The lower half of a classroom controller box holds a lithium pouch of 30 x 54 x 7.4 mm and pins onto a beam deck. Datum is the middle of the underside, x lengthwise toward the rear. Pins (4.76 mm, 5.5 mm lips 7 mm in) enter from below at x ±20 and ±28, y ±16, and 4 mm up the walls: front y ±8, rear y ±16, sides x ±28. Two covers meet it 13.4 mm up, on an 80 x 64 mm plan, with 1.2 mm lips inside. Their bosses press a 75.4 x 59.4 x 1.6 mm board at x ±33.5, y ±25.6, and a second board, underside at 29.9 mm, at x −20, y 0. The main board has two 3.0 mm peg holes at x ±27, y −26.5, a 7.2 mm hole at x −20, y 0, and a rear tongue 11.4 mm wide that reaches x 38.6. The screws are 2 x 10 mm with 3.8 mm heads. The main board needs 2.5 mm above the pouch. Each pin can pull with 18 N. No axle poked through a hole may reach the pouch, and the box must not feed a fire. Yearly need: 10,000.

A lithium cell sits inside, so the base is moulded in flame-retardant ABS, with 1.6 mm walls and a 1.5 mm floor. The pouch lies across the middle between walls 1.2 mm thick, with 0.4 mm of play each side. Behind each front pin hole stands a braced stop, 8.6 mm in from the front face, which halts an axle long before the pouch.

Every pin hole ends in a block 7 mm deep, so the pin's lip hooks behind it. In the walls, a plain floor and round corner bosses would leave one lip 0.25 mm short of room: it reaches 2.75 mm from the hole's axis, but the floor lies 2.5 mm below that axis, and a round boss would stand 2.5 mm beside each side hole's, so a pin turned that way would hang mostly on its other lip. The floor therefore has a groove 0.4 mm deep and 4 mm wide behind each wall hole, from 7 to 8 mm in, which leaves 1.1 mm under it. Each corner boss has a flat 2.8 mm from the side hole's axis, beyond the block and up to the boss's top, which leaves 0.6 mm beside the screw's well. Four slides form the holes in the walls; those in the underside follow the mould's opening.

Four bosses carry the main board at 11.9 mm, 3 mm above the pouch, and two pegs locate it. A pillar passes through that board to hold the upper one at 29.9 mm. Screws enter from below through wells in these five posts, so one set clamps boards and covers together. At the top the wall thins to a 1.0 mm rim for the covers' lips.

The part in CadQuery (millimetres):

```python
"""Hub base."""

import math
import cadquery as cq

GRID = 8
BEAM_W = 7.4
HOLE_D, CBORE_D, CBORE_DEEP, LEAD_IN = 4.9, 6.2, 0.8, 0.1
DRAFT = 0.6
SOCKET_DEEP = 7.0  # a pin's lip hooks behind a socket of this depth
LIP_GROOVE_W, LIP_GROOVE_DEEP, LIP_ROOM = 4, 0.4, 2.8  # a lip reaches 2.75 from its hole's axis
HUB_L = 80
HUB_W = 64
HUB_R = 4.5
HUB_WALL = 1.6
HUB_FLOOR = 1.5
HUB_DRAFT = 1
HUB_SEAM = 13.4
HUB_SIDE_HOLES, HUB_GROOVES, GROOVE_W, GROOVE_H, GROOVE_DEEP = (-28, 28), (-15, 0, 15), 3, 10.3, 1.8
HUB_FRONT_HOLES, HUB_REAR_HOLES = (-8, 8), (-16, 16)
HUB_FOOT_HOLES = [(x, y) for x in (-28, -20, 20, 28) for y in (-16, 16)]
HUB_SCREWS = [(x, y) for x in (-33.5, 33.5) for y in (-25.6, 25.6)]
HUB_SCREW_GRIP, HUB_BOSS_D, BOARD_T, MAIN_BOARD_Z, TOP_BOARD_Z = 2.4, 6.1, 1.6, 11.9, 29.9  # a screw's head lies HUB_SCREW_GRIP under its board
PILLAR_AT = (-20, 0)
BOARD_PEGS, BOARD_PEG_HOLE = [(-27, -26.5), (27, -26.5)], 3.0
HUB_RIM = 1.0
HUB_LIP_H = 1.2
CELL = (30, 54, 7.4)
BAY_WALL, BAY_PLAY, BAY_WIRE_GAP, STOP_BEHIND = 1.2, 0.4, 19.7, 8.6  # the cell's bay, and the stops behind the front pin holes
USB_TONGUE = (38.6, 11.4)
SLOPE = math.tan(math.radians(DRAFT))


def placed(tool, places):
    """Copies of a solid at a list of locations."""
    return cq.Workplane().newObject([tool.val().moved(place) for place in places])


def upright(points):
    """Locations on the underside's plane from (x, y) points."""
    return [cq.Location((x, y, 0)) for x, y in points]


def turned(*outline):
    """A solid of revolution about z from (radius, z) corners."""
    return cq.Workplane("XZ").polyline(outline).close().revolve(360, (0, 0, 0), (0, 1, 0))


def post(d, start, end, draft=DRAFT):
    """A drafted round boss or core pin along z, d across at its free end."""
    root = d / 2 + abs(end - start) * math.tan(math.radians(draft))
    return turned((0, start), (root, start), (d / 2, end), (0, end))


def socket_hole():
    """A pin hole in a case, from the grid face at z = 0 down into the room behind its socket."""
    r, floor = HOLE_D / 2, -0.1 - CBORE_DEEP
    return turned((0, -SOCKET_DEEP - 0.3), (r, -SOCKET_DEEP - 0.3), (r + 0.07, floor - LEAD_IN), (r + 0.07 + LEAD_IN, floor), (CBORE_D / 2 - 0.02, floor), (CBORE_D / 2, 0.2), (0, 0.2))


def hub_block(inset, end):
    """The hub's plan, drafted from the seam up or down to end."""
    plan = cq.Sketch().rect(HUB_L - 2 * inset, HUB_W - 2 * inset).vertices().fillet(HUB_R - inset)
    return cq.Workplane("XY", origin=(0, 0, HUB_SEAM)).placeSketch(plan).extrude(end - HUB_SEAM, taper=HUB_DRAFT)


def hub_faces(side, front, rear):
    """Places on the hub's four walls, at its underside, with x pointing into the hub."""
    return ([cq.Location((x, way * HUB_W / 2, 0), (0, 0, 1), -90 * way) for way in (-1, 1) for x in side]
            + [cq.Location((-HUB_L / 2, y, 0)) for y in front]
            + [cq.Location((HUB_L / 2, y, 0), (0, 0, 1), 180) for y in rear])


HUB_SOCKETS = hub_faces(HUB_SIDE_HOLES, HUB_FRONT_HOLES, HUB_REAR_HOLES)
HUB_RIBS = hub_faces(HUB_GROOVES, [0], [0])


def hub_socket_holes():
    inward = cq.Location((0, 0, GRID / 2), (0, 1, 0), -90)
    return placed(socket_hole(), [face * inward for face in HUB_SOCKETS])


def screw_well(board):
    seat = board - HUB_SCREW_GRIP
    return turned((0, -0.2), (2.05 + seat * SLOPE, -0.2), (2.05, seat - 0.3), (1.95, seat), (1.15, seat), (1.12, board), (0, board))


def hub_foot_cores():
    """The pin holes and screw wells that open on the underside."""
    return (
        placed(socket_hole(), [cq.Location((x, y, 0), (1, 0, 0), 180) for x, y in HUB_FOOT_HOLES])
        .add(placed(screw_well(MAIN_BOARD_Z), upright(HUB_SCREWS)))
        .add(placed(screw_well(TOP_BOARD_Z), upright([PILLAR_AT])))
    )


def cell_bay():
    """A wall on each side of the cell, and a braced stop behind each front pin hole, so that no axle can reach the pouch."""
    wall, span, stop = CELL[0] / 2 + BAY_PLAY, HUB_W / 2 - 2.5, STOP_BEHIND - HUB_L / 2
    plan = (
        cq.Sketch()
        .push([(-wall - BAY_WALL / 2, 0)])
        .rect(BAY_WALL, 2 * span)
        .push([(wall + BAY_WALL / 2, (BAY_WIRE_GAP - span) / 2)])
        .rect(BAY_WALL, span + BAY_WIRE_GAP)
        .push([((PILLAR_AT[0] - wall) / 2, PILLAR_AT[1])])
        .rect(-wall - PILLAR_AT[0], HUB_BOSS_D)
        .push([(stop + BAY_WALL / 2, y) for y in HUB_FRONT_HOLES])
        .rect(BAY_WALL, CBORE_D)
        .push([((stop - wall) / 2, y) for y in HUB_FRONT_HOLES])
        .rect(-wall - stop, BAY_WALL)
        .clean()
    )
    return cq.Workplane("XY", origin=(0, 0, 1)).placeSketch(plan).extrude(HUB_FLOOR + CELL[2] - 1, taper=DRAFT)


def wall_pad(x, z, length, width, height, draft=DRAFT):
    """A drafted block centred x behind a wall's face, from z up or down by height."""
    return cq.Workplane("XY", origin=(x, 0, z)).rect(length, width).extrude(height, taper=draft)


def hub_grooves():
    return placed(wall_pad(0, 0, 2 * GROOVE_DEEP, GROOVE_W + 0.2, GROOVE_H, HUB_DRAFT), HUB_RIBS)


def tongue_room():
    """The pocket in the rear wall of base and cover for the board's tongue."""
    return (
        cq.Workplane("XY", origin=(USB_TONGUE[0] + 0.4 - 2, 0, MAIN_BOARD_Z - 0.1))
        .box(2, USB_TONGUE[1] + 1, BOARD_T + 0.3, centered=(False, True, False))
    )


arch = (
    cq.Workplane("YZ")
    .moveTo(-BEAM_W / 2, GRID / 2 + 0.3)
    .lineTo(-BEAM_W / 2 - 0.1, 0)
    .lineTo(BEAM_W / 2 + 0.1, 0)
    .lineTo(BEAM_W / 2, GRID / 2 + 0.3)
    .threePointArc((0, GRID), (-BEAM_W / 2, GRID / 2 + 0.3))
    .close()
    .extrude(1)
    .intersect(
        cq.Workplane("XZ")
        .polyline([(0, 0), (0.65, 0), (0.65 - 2 * GRID * SLOPE, 2 * GRID), (0, 2 * GRID)])
        .close()
        .extrude(GRID, both=True)
    )
)

base = (
    hub_block(0, 0)
    .faces("<Z").edges().fillet(0.6)
    .cut(hub_block(HUB_WALL, HUB_FLOOR))
    .cut(hub_block(HUB_RIM, HUB_SEAM - HUB_LIP_H - 0.1))
    .cut(tongue_room())
    .union(cell_bay())
)

# grooves for the lips behind the wall holes; the sockets fill their outer halves
base = base.cut(placed(wall_pad(SOCKET_DEEP, HUB_FLOOR, 2, LIP_GROOVE_W, -LIP_GROOVE_DEEP), HUB_SOCKETS))
base = base.union(placed(post(HUB_BOSS_D, 1, MAIN_BOARD_Z), upright(HUB_SCREWS)))

# flats on these bosses for the lips behind the side holes
flat_w = 2 * (LIP_ROOM + (MAIN_BOARD_Z - GRID / 2) * SLOPE)
base = base.cut(placed(wall_pad(SOCKET_DEEP - 0.2 + 1, MAIN_BOARD_Z, 2, flat_w, HUB_FLOOR - MAIN_BOARD_Z), HUB_SOCKETS[:4]))

# sockets behind the pin holes in the walls
base = base.union(placed(wall_pad(4.05, 1, 2 * (SOCKET_DEEP - 4.05), BEAM_W, GRID - 1.2), HUB_SOCKETS))

# ribs behind the grooves carry the board's edge
base = base.union(placed(wall_pad(2.1, 1, 2.2, GROOVE_W + 2.8, MAIN_BOARD_Z - 1), HUB_RIBS))

base = base.union(
    cq.Workplane("XY", origin=(0, 0, 1))
    .rarray(48, 32, 2, 2)
    .slot2D(GRID + BEAM_W, BEAM_W)
    .extrude(SOCKET_DEEP - 1, taper=DRAFT)
)
base = base.union(placed(post(HUB_BOSS_D, 1, TOP_BOARD_Z), upright([PILLAR_AT])))

r, top = BOARD_PEG_HOLE / 2 - 0.06, MAIN_BOARD_Z + BOARD_T
peg = turned((0, GRID - 1), (r + 0.07, GRID - 1), (r, top), (r - 0.6, top + 1.2), (0, top + 1.2))
base = base.union(placed(peg, upright(BOARD_PEGS)))

base = (
    base.cut(hub_grooves())
    .cut(placed(arch, HUB_SOCKETS))
    .cut(hub_socket_holes())
    .cut(hub_foot_cores())
)

result = base
```
